Needed: 160 a year, four for each floor track. The part holds a rubber buffer that ends the travel of a hand-pushed trolley. The datum is the buffer's axis, which is level and runs along the track.

- The buffer is 30 mm across and 20 mm long, with an M8 stud 20 mm long.
- The part stands on a steel tie 63.5 mm wide, whose top is 41.1 mm below the axis.
- Cross ribs under the trolley pass over the part, 20 mm above the axis.
- The trolley and its load weigh about 600 kg and arrive at 0.3 m/s. Two buffers share the blow, each pressing 10 mm, which gives 2.7 kN along the axis.
- The track is indoors, among flux dust.

This is a short post loaded at its top, so a piece of flat bar does the job. I saw it from S235, 38.1 mm wide and 25.4 mm thick along the blow, and weld it to the tie.

The bending moment at the foot is 2,700 N x 41.1 mm = 111 N m. The section's modulus is 38.1 x 25.4² / 6 = 4,100 mm³, so the stress is 27 MPa.

The block is 57.1 mm high. Its top stands 16 mm above the axis, which backs the whole 30 mm rubber face and leaves 4 mm under the passing ribs. One M8 thread goes right through; the 20 mm stud cannot bottom in 25.4 mm. Sawing, drilling and tapping are the only operations before welding.

The part in FreeCAD (millimetres):

```python
"""Buffer block."""

import FreeCAD as App
import Part
from FreeCAD import Vector

T3 = 3.04
T16 = 15.875
T19 = 19.05
T25 = 25.4
BUFFER_D = 30
BUFFER_Z = 60


def block(x, y, z):
    return Part.makeBox(x[1] - x[0], y[1] - y[0], z[1] - z[0], Vector(x[0], y[0], z[0]))


def make_buffer_block():
    """z = 0 is the buffer's axis."""
    piece = block((-T19, T19), (-T25 / 2, T25 / 2), (T3 + T16 - BUFFER_Z, BUFFER_D / 2 + 1))
    hole = Part.makeCylinder(8 / 2, T25, Vector(0, T25 / 2, 0), Vector(0, -1, 0))
    return piece.cut(hole)


result = make_buffer_block()
Part.show(result)
```
